The tail end of a toy quadcopter's body gets a bright ring that covers the joint of its two shells and gives the tail cap a seat. y runs aft from the rotors' centre; heights are from the shells' seam.

The ring slides on from behind up to a step at y 18 and ends at y 24. The shells' seat under it stops at y 20.9 and is 14.85 in half width, 14.85 up and 14.05 down at y 18. The arms leave the centre at 45°, 8.4 wide, from 4.3 below the seam to 3.5 above, and pass through the ring. The cap closes against the ring's end at y 24, and its locating lip, 13.85 in half width, reaches in to y 23.2. The cap is clipped to the frame, so it keeps the ring from sliding back. Colour must not be a coating. Yearly need: 200,000.

The ring must slide past two arms and give the cap a seat. It is injection moulded in yellow ABS, so the colour goes right through.

The wall is 0.95, with 0.1 play over the shells. At the tail the ring turns in to form a flange 1.85 deep from the skin. The cap's lip centres in it with about 0.1 play, and the cap shuts the ring in against the step at y 18. It therefore needs no fastener. The outer edge is rounded in by 1.1 toward y 24.

Notches for the arms are open to the front, with 0.1 clearance. About 2 mm of ring remains behind each arm and keeps the hoop closed. Everything opens along the axis, so the core draws out forward and no slide is needed.

The part in FreeCAD (millimetres):

```python
"""Rear band."""

import math

import FreeCAD as App
import Part
from FreeCAD import Vector

SEAM = 17.5  # z of the seam between the shells, from which the brief counts heights
COVER_WALL = 0.95  # lower shell, bands and tail cap
GAP = 0.1  # play between mouldings
SEAM_DRAFT = 1.5
ARM_ANGLE = 45
REAR_Y = 18
TAIL_Y = 24
REAR_ROWS = [(REAR_Y, 15.9, 15.9, 15.1, 3.1), (22.2, 15.8, 15.7, 15, 3.1)]
SHOULDER = [(22.2, 0), (23, 0.15), (23.6, 0.5), (TAIL_Y, 1.1)]  # (y, inset) of the rear band's rounding
FLANGE = 1.85  # how far the rear band's shoulder turns in
ARM_HALF, ARM_UP, ARM_DOWN = 4.2, 3.5, 4.3
ARM_FULL_UP, ARM_FULL_DOWN = 2.1, 4


def tan(degrees):
    return math.tan(math.radians(degrees))


def spline(points, start, end):
    """The cubic spline through points at parameters 0, 1, 2 and so on, with the given derivatives at its ends."""
    last = len(points) - 1
    first, final = points[0] + start * (1 / 3), points[-1] - end * (1 / 3)
    solved = []
    pole, ratio = first, 0
    for k in range(1, last):
        before = 3 if k == 1 else 2
        after = 3 if k == last - 1 else 2
        pivot = 12 - before - after - before * ratio
        pole = (points[k] * 12 - pole * before) * (1 / pivot)
        ratio = after / pivot
        solved.append((pole, ratio))
    poles = [points[-1], final]
    for pole, ratio in reversed(solved):
        poles.append(pole - poles[-1] * ratio)
    poles += [first, points[0]]
    poles.reverse()
    curve = Part.BSplineCurve()
    curve.buildFromPolesMultsKnots(poles, [4] + [1] * (last - 1) + [4], [float(k) for k in range(last + 1)], False, 3)
    return curve.toShape()


def arch(half, rise, full):
    """Half a rounded-square outline, from +x to -x. It leans in from its ends by the seam's draft."""
    lean, steps = tan(SEAM_DRAFT) * abs(rise), 12
    points = []
    for k in range(steps + 1):
        c, s = math.cos(math.pi * k / steps), math.sin(math.pi * k / steps)
        r = (abs(c) ** full + abs(s) ** full) ** (-1 / full)
        points.append(Vector((half - lean * r * s) * r * c, rise * r * s, 0))
    speed = math.pi / steps
    return spline(points, Vector(-lean, rise, 0) * speed, Vector(-lean, -rise, 0) * speed)


def section(half, up, down, full):
    """The outline of a cross section, in XY."""
    full_up, full_down = full if isinstance(full, tuple) else (full, full)
    return Part.Wire([arch(half, up, full_up), arch(half, -down, full_down)])


def row_at(rows, y):
    """The fuselage's row at y, between or beyond the given ones."""
    a, b = next(((a, b) for a, b in zip(rows, rows[1:]) if y <= b[0]), rows[-2:])
    return tuple(p + (q - p) * (y - a[0]) / (b[0] - a[0]) for p, q in zip(a, b))


def stretch(rows, y0, y1):
    """The same skin from y0 to y1."""
    return [row_at(rows, y0), *(r for r in rows[1:-1] if y0 < r[0] < y1), row_at(rows, y1)]


def across(y):
    """The placement across the fuselage at y, with its origin on the seam."""
    return App.Placement(Vector(0, y, SEAM), App.Rotation(Vector(1, 0, 0), 90))


def hull(rows, inset=0):
    """The fuselage's skin through rows as a solid."""
    wires = []
    for y, half, up, down, full in rows:
        wire = section(half - inset, up - inset, down - inset, full)
        wires.append(wire.transformed(across(y).toMatrix()))
    return Part.makeLoft(wires, True, False, False, 8)


def arm_section(r, inset=0):
    """The arm's section r from the centre, for an arm along +x."""
    turn = App.Rotation(Vector(0, 0, 1), 90) * App.Rotation(Vector(1, 0, 0), 90)
    place = App.Placement(Vector(r, 0, SEAM), turn)
    wire = section(ARM_HALF - inset, ARM_UP - inset, ARM_DOWN - inset, (ARM_FULL_UP, ARM_FULL_DOWN))
    return Part.Face(wire.transformed(place.toMatrix()))


def arm(r0, r1, inset=0):
    """An arm along +x from r0 to r1."""
    return arm_section(r0, inset).extrude(Vector(r1 - r0, 0, 0))


def band_notches():
    """Room for the two arms that pass through a band."""
    right = arm(12, 28, -GAP).rotated(Vector(0, 0, 0), Vector(0, 0, 1), ARM_ANGLE)
    left = arm(-28, -12, -GAP).rotated(Vector(0, 0, 0), Vector(0, 0, 1), -ARM_ANGLE)
    return [right, left]


def rear_row(y, inset):
    """The rear band's last row, moved to y and set in."""
    _, half, up, down, full = REAR_ROWS[-1]
    return (y, half - inset, up - inset, down - inset, full)


def rear_band_room():
    bend_y = REAR_ROWS[-1][0]
    room = hull(stretch(REAR_ROWS, REAR_Y - 1, bend_y), COVER_WALL)
    bend = hull([rear_row(bend_y, COVER_WALL), rear_row(bend_y + 1, FLANGE)])
    mouth = hull([rear_row(bend_y + 1, FLANGE), rear_row(TAIL_Y, FLANGE + 0.02)])
    return room.fuse(bend).removeSplitter().fuse(mouth).removeSplitter()


def make_rear_band():
    band = hull(REAR_ROWS)
    band = band.fuse(hull([rear_row(y, inset) for y, inset in SHOULDER])).removeSplitter()
    band = band.cut(rear_band_room()).removeSplitter()
    return band.cut(band_notches(), 1e-7).removeSplitter()


result = make_rear_band()
Part.show(result)
```
